Chassis for a wall-hung voltage stabiliser, 3,000 a year. It carries everything else. Dimensions in mm from the middle of the back's outside, z from the cover's lower edge.

Back (x, z): 17 kg transformer, M6 ±98, 274/470 and 0, 353/391; heat sink, M4 ±110, 80/260; breaker bridge, M5 ±70, 36/68; cable clips, M4 ±47, 15.5; terminal bracket, ±55, 39–63; wall rails, ±105, 60 and 495; stud for the terminals' earth bar, M5 0, 17.

Underneath, at z 5 (x, y): cover, M3 ±139.7, 69 and ±87.8, 137.4; chokes, M5 ±96.5, 60; hatch, M3 ±66.5, 19.5/99.5; current transformer, M3 ±15, 128; earth studs for heat sink and cover, M5 ±122, 116. Cables come up along the back to terminals reached from below, over x ±60, y 0–113.

Top plate: z 529. Cover: 300 wide, 153 deep, with 45° returns from y 21, screwed M3 at z 40, 266.5 and 493.

Cable-tie mounts: pushed in by arrowheads, 4.8 mm holes, on the back at x -40, 36 and 112, z 503, on the right wing at z 290, 370 and 450, and underneath at -43, 139; screwed on underneath, M3 ±29, 128.

Fans draw 69 m³/h through the back. IP20; 10 g knocks in transport.

The back has to hold a 17 kg transformer through a 10 g knock: 17 x 98 = 1.7 kN, or 280 N on each of six studs. It also has to let the cooling air in.

I use 1.5 mm DC01, laser-cut, bent and powder-coated, which needs no large die at 3,000 a year. A 12 mm disc round each of the three earth studs is masked on the inner face, and so is every thread, because the earth washers have to bite bare steel. Back, wings, bottom shelf and top ledge are one blank. The wings fold forward at 45° to meet the cover's returns, and they stiffen the back along its height. They stop 4 mm short of the shelf's underside, so the 3 mm bends don't run into each other.

A square top ledge would leave the cover's lugs no room to slide in under the top plate. I fold it 1° short, to 89°: the plate then stands 1.2 mm over the side lugs and 2.4 mm over the front ones until the cover's screws draw it down.

An M6 thread cut in this sheet would have one and a half turns, so the holes for the transformer, heat sink and bridge are sized for pressed-in nuts and studs.

The back has 121 slots of 14 x 5 mm, 7,800 mm² in all: 0.019/0.0078 = 2.4 m/s. No finger passes them. The 120 x 113 mm opening under the terminals runs through the bend, so the cables can rise close to the back.

The part in build123d (millimetres):

```python
"""Chassis. y = 0 is the outside of the back and z = 0 the cover's lower edge; the front lies toward -y, so the brief's y is negative here."""

import math
from build123d import *

WIDTH = 300
SHEET = 1.5  # chassis, rails, lugs, hatch and breaker bridge
BEND_R = 1.5
BLANK_R = 2  # corners of the blanks
EDGE_BREAK = 0.2  # brushed off the cut edges of chassis, top plate and cover
CLEAR_M3 = 3.4
CLEAR_M5 = 5.5
WIDE_M3 = 4
CLINCH = {3: (4.2, 6.3, 1.5), 4: (5.4, 7.9, 2), 5: (6.4, 8.7, 2)}  # self-clinching nuts: shank, body, height
COVER_T = 0.8
COVER_R = 1
FRONT_Y = -153
BOW_R, BOW_ANGLE = 750, 9
CREASE_R, CREASE_ANGLE, CREASE_FLAT = 11, 38, 4
FACET_ANGLE = 17
CORNER_R = CREASE_R  # two strokes of the same punch
LAND = 1  # flat between bow and crease, and between the strokes of a corner
RETURN_Y, RETURN_L, WING_ANGLE = -21, 15, 45
RETURN_SCREW = 9  # from the cover's rear corner
RETURN_SCREW_Z = (40, 266.5, 493)
SIDE_LUG_Y, FRONT_LUG_X = -69, 89
LUG_W = 14
LUG_HOLE = 9.5
SHELF_GAP = 0.3
SHELF_Z = 5  # underside of the bottom shelf
PLATE_Z = 530.5  # upper face of the top plate
LEDGE_W, LEDGE_L = 240, 16  # the top plate is welded on this flange
LEDGE_OPEN = 1  # degrees: folded so much short, the plate stands clear of the cover's lugs until screwed down
RELIEF = BEND_R + SHEET + 1  # wings and shelf end so far from the bends between them
WING_SHORT = 2.5  # from a wing's edge to the cover's rear corner
VENT, VENT_PITCH, VENT_COLUMNS = (14, 5), 20, 11
VENT_ROW_PITCH, VENT_FIELDS = 9, ((94, 3), (140, 8))  # lowest row and rows, under and behind the heat sink
VENT_ROWS = [z + k * VENT_ROW_PITCH for z, count in VENT_FIELDS for k in range(count)]
SHELF_VENT, SHELF_VENT_AT, SHELF_VENT_PITCH, SHELF_VENT_GRID = (9, 4.5), (103, -19), (13, 10), (5, 2)
OPENING, OPENING_R = (120, 113), 3  # from the back forward, under the terminals' mouths and both rows of their screws
HATCH = (144, 119)
HATCH_SCREWS = (133, 80)
EARTH_STUD, EARTH_Z = (5, 16), 17  # the case's own earth stud is on the back, under the earth bar
BOND_AT = (122, -116)  # studs of the leads to sink and cover
POCKET_AT = 60
DIN_L = 46
POLE_W = 17.8
END_STOP = (44, 6, 26)  # one each side of the breaker
DIN_AT = POCKET_AT + POLE_W / 2 + END_STOP[1] - DIN_L / 2  # the upper stop is set flush with the rail's end
BRIDGE_W = 118
BRIDGE_FOOT = 20
BRIDGE_STUD, BRIDGE_STUD_PITCH = (5, 12), (BRIDGE_W + BRIDGE_FOOT + 2, 32)
P_CLIP_HX = 16
P_CLIP_Z = 15.5
CABLE_X = 31
CT_AT = (0, -128)
CT_SCREWS = 30
TOROID_Z = 372
SEAT_PITCH = 196
SEAT_INNER_PITCH = 38
SEAT_STUD = (6, 16)
CHOKE_X, CHOKE_Y = 96.5, -60
SINK_Z = 170
POST_PITCH = (220, 92)
POST_REACH = 44


def grid(dx, dy, nx=2, ny=2, at=(0, 0)):
    return [(at[0] + (i - (nx - 1) / 2) * dx, at[1] + (j - (ny - 1) / 2) * dy) for i in range(nx) for j in range(ny)]


MOUNT_HOLE = 4.8
BACK_MOUNT_X, BACK_MOUNT_Z = (-40, 36, 112), 503  # the fans' leads cross over the transformer
WING_MOUNT_AT, WING_MOUNT_Z = 21, (450, 370, 290)  # and come down the right wing; the arrowheads clear the cover's return
CT_MOUNT_X, SENSOR_MOUNT_AT = 29, (-43, -139)  # on the shelf: the line lead each side of the current transformer, and that one's own leads
UP = (0, 0, 1)


def sin(angle):
    return math.sin(math.radians(angle))


def cos(angle):
    return math.cos(math.radians(angle))


def tan(angle):
    return math.tan(math.radians(angle))


def polar(radius, angle):
    return Vector(radius * cos(angle), radius * sin(angle))


def trail(start, heading, steps, left=0):
    """Edges beside a run of steps: a number is a straight, (radius, angle) a bend, positive to the left."""
    at, edges = Vector(start), []
    for step in steps:
        aside = at + polar(left, heading + 90)
        if isinstance(step, tuple):
            radius, angle = step
            centre = at + polar(math.copysign(radius, angle), heading + 90)
            edges.append(Edge.make_three_point_arc(*(centre + (aside - centre).rotate(Axis.Z, angle * f) for f in (0, 0.5, 1))))
            at, heading = centre + (at - centre).rotate(Axis.Z, angle), heading + angle
        else:
            edges.append(Edge.make_line(aside, aside + polar(step, heading)))
            at += polar(step, heading)
    return edges


def closed(edges):
    face = Face(Wire(edges))
    return face if face.normal_at().Z > 0 else -face


def sheet_section(start, heading, steps, thickness):
    """The section of a bent sheet that lies to the left of its run."""
    near, far = trail(start, heading, steps), trail(start, heading, steps, thickness)
    return closed([*near, Edge.make_line(near[-1] @ 1, far[-1] @ 1), *far, Edge.make_line(far[0] @ 0, near[0] @ 0)])


def folds(legs, angles, thickness=SHEET, radius=BEND_R):
    """Steps for legs that are measured to their sharp corners."""
    bends = [(radius + thickness * (angle > 0), angle) for angle in angles]
    back = [0, *(r * tan(abs(angle) / 2) for r, angle in bends), 0]
    flats = [leg - back[k] - back[k + 1] for k, leg in enumerate(legs)]
    return [step for pair in zip(flats, bends) for step in pair] + flats[-1:]


def cover_steps():
    """The outside of the cover's right half, from the crown to the edge of the return."""
    front = [(BOW_R, BOW_ANGLE), LAND, (CREASE_R, CREASE_ANGLE - BOW_ANGLE), CREASE_FLAT, (COVER_R, FACET_ANGLE - CREASE_ANGLE)]
    stroke = (CORNER_R, (90 - FACET_ANGLE) / 2)
    corner = [stroke, LAND, stroke]
    end = trail((0, FRONT_Y), 0, [*front, *corner])[-1] @ 1
    facet = (WIDTH / 2 - end.X) / cos(FACET_ANGLE)
    side = RETURN_Y - end.Y - facet * sin(FACET_ANGLE)
    return [*front, facet, *corner, *folds((side, RETURN_L), (WING_ANGLE,), COVER_T, COVER_R)]


WING_ROOT = WIDTH / 2 + RETURN_Y / tan(WING_ANGLE) - COVER_T / sin(WING_ANGLE)
WING_L = -RETURN_Y / sin(WING_ANGLE) + COVER_T / tan(WING_ANGLE) - WING_SHORT
PLATE_UNDER = PLATE_Z - SHEET
SPINE_RUN = ((-LEDGE_L, SHELF_Z), 0, folds((LEDGE_L, PLATE_UNDER - SHELF_Z, LEDGE_L), (90, 90 - LEDGE_OPEN)), SHEET)
WINGS_RUN = (Vector(WING_ROOT, 0) + polar(WING_L, -WING_ANGLE), 180 - WING_ANGLE, folds((WING_L, 2 * WING_ROOT, WING_L), (WING_ANGLE, WING_ANGLE)), SHEET)


def shelf_outline():
    """Top plate and bottom shelf follow the inside of the cover."""
    half = trail((0, FRONT_Y), 0, cover_steps()[:-3], COVER_T + SHELF_GAP)
    end, root = half[-1] @ 1, WING_ROOT - SHELF_GAP / sin(WING_ANGLE)
    corners = [end, (end.X, (root - end.X) * tan(WING_ANGLE)), (root, 0), (0, 0)]  # the returns bear on the wings only
    half += [Edge.make_line(a, b) for a, b in zip(corners, corners[1:])]
    return closed([*half, *(edge.mirror(Plane.YZ) for edge in half)])


def on_wing(side, along, z):
    """On the inside of a wing, so far from the cover's rear corner; z points into the case, y along the height."""
    inward = polar(1, 180 + WING_ANGLE)
    at = Vector(WIDTH / 2, RETURN_Y) + polar(along, 90 + WING_ANGLE) + inward * (COVER_T + SHEET)
    normal = Vector(side * inward.X, inward.Y)
    return Location(Plane((side * at.X, at.Y, z), Vector(UP).cross(normal), normal))


HATCH_HOLES = grid(*HATCH_SCREWS, at=(0, -HATCH[1] / 2))
P_CLIP_HOLES = grid(2 * (CABLE_X + P_CLIP_HX), 0, 2, 1, (0, P_CLIP_Z))
CT_HOLES = grid(CT_SCREWS, 0, 2, 1, CT_AT)
BOND_HOLES = grid(2 * BOND_AT[0], 0, 2, 1, (0, BOND_AT[1]))
CHOKE_CENTRES = grid(2 * CHOKE_X, 0, 2, 1, (0, CHOKE_Y))
BRIDGE_HOLES = grid(*BRIDGE_STUD_PITCH, at=(0, DIN_AT))
SEAT_BOSSES = grid(0, SEAT_INNER_PITCH, 1, 2)
SEAT_HOLES = [*grid(SEAT_PITCH, SEAT_PITCH), *SEAT_BOSSES]
FOOT_HOLES = grid(POST_PITCH[0], POST_PITCH[1] + 2 * POST_REACH, at=(0, SINK_Z))
BACK_MOUNT_HOLES = [(x, BACK_MOUNT_Z) for x in BACK_MOUNT_X]
CT_MOUNT_HOLES = grid(2 * CT_MOUNT_X, 0, 2, 1, CT_AT)
WING_HOLES = [on_wing(side, RETURN_SCREW, z) for side in (-1, 1) for z in RETURN_SCREW_Z]
WING_MOUNTS = [on_wing(1, WING_MOUNT_AT, z) * Rot(0, 0, 180) for z in WING_MOUNT_Z]
LUG_SPOTS = [  # on the cover's inside, x pointing inward
    *(Pos(side * (WIDTH / 2 - COVER_T), SIDE_LUG_Y) * Rot(0, 0, 90 + side * 90) for side in (-1, 1)),
    *(Pos(0, FRONT_Y + BOW_R) * Rot(0, 0, 90 + side * math.degrees(math.asin(FRONT_LUG_X / BOW_R)))
      * Pos(-math.sqrt((BOW_R - COVER_T) ** 2 - (LUG_W / 2) ** 2), 0) for side in (-1, 1)),
]
LUG_HOLES = [(spot * Pos(LUG_HOLE, 0)).position for spot in LUG_SPOTS]


def cut_edges(sheet, thickness):
    """The sharp edges along a sheet's outline and slots. Round holes lie under their fasteners."""
    normals = {}
    for face in sheet.faces():
        for edge in face.edges():
            normals.setdefault(edge, []).append(face.normal_at(edge @ 0.5))
    return [edge for edge, ways in normals.items() if ways[0].get_angle(ways[-1]) > 45 and not edge.is_closed and abs(edge.length - thickness) > 0.01]


def folded_chassis():
    with BuildPart() as chassis:
        with BuildSketch(Plane.YZ):
            add(sheet_section(*SPINE_RUN))
        extrude(amount=LEDGE_W / 2, both=True)
        fillet(chassis.edges().filter_by(lambda edge: abs(edge.length - SHEET) < 0.01).group_by(Axis.Z)[-1], BLANK_R)  # the ledge's corners
        with BuildSketch(Plane.XY.offset(SHELF_Z + RELIEF)):  # back and wings
            add(sheet_section(*WINGS_RUN))
        extrude(amount=PLATE_UNDER - SHELF_Z - 2 * RELIEF)
        tips = chassis.faces().sort_by(Axis.X)
        fillet([edge for tip in (tips[0], tips[-1]) for edge in tip.edges().sort_by(SortBy.LENGTH)[:2]], BLANK_R)
        with BuildSketch(Plane.XY.offset(SHELF_Z)):  # bottom shelf
            add(shelf_outline())
            Rectangle(WIDTH, 2 * RELIEF, mode=Mode.SUBTRACT)
        extrude(amount=SHEET)
        with BuildSketch(Plane.XY.offset(SHELF_Z)):  # the opening runs through the bend
            RectangleRounded(OPENING[0], 2 * OPENING[1], OPENING_R)
        extrude(amount=RELIEF, mode=Mode.SUBTRACT)
        with BuildSketch(Plane.XY.offset(SHELF_Z)):
            with Locations(*grid(2 * SHELF_VENT_AT[0], 0, 2, 1, (0, SHELF_VENT_AT[1]))):
                with GridLocations(*SHELF_VENT_PITCH, *SHELF_VENT_GRID):
                    SlotOverall(*SHELF_VENT)
            for points, d in ((LUG_HOLES, WIDE_M3), (HATCH_HOLES, CLINCH[3][0]), ([*CT_HOLES, *CT_MOUNT_HOLES], CLEAR_M3), (CHOKE_CENTRES, CLEAR_M5),
                              (BOND_HOLES, EARTH_STUD[0]), ([SENSOR_MOUNT_AT], MOUNT_HOLE)):
                with Locations(*points):
                    Circle(d / 2)
        extrude(amount=SHEET, mode=Mode.SUBTRACT)
        with BuildSketch(Plane.XZ):
            with Locations(*[(0, z) for z in VENT_ROWS]):
                with GridLocations(VENT_PITCH, 0, VENT_COLUMNS, 1):
                    SlotOverall(*VENT)
            for z, points, d in ((TOROID_Z, SEAT_HOLES, SEAT_STUD[0]), (0, FOOT_HOLES + P_CLIP_HOLES, CLINCH[4][0]),
                                 (0, BRIDGE_HOLES, BRIDGE_STUD[0]), (EARTH_Z, [(0, 0)], EARTH_STUD[0]), (0, BACK_MOUNT_HOLES, MOUNT_HOLE)):
                with Locations(*[(x, y + z) for x, y in points]):
                    Circle(d / 2)
        extrude(amount=SHEET, mode=Mode.SUBTRACT)
        for places, d in ((WING_HOLES, CLINCH[3][0]), (WING_MOUNTS, MOUNT_HOLE)):
            with Locations(*places):
                Cylinder(d / 2, 4 * SHEET, mode=Mode.SUBTRACT)
    return chassis.part


with BuildPart() as chassis:
    add(folded_chassis())
    chamfer(cut_edges(chassis, SHEET), EDGE_BREAK)

result = chassis.part
```
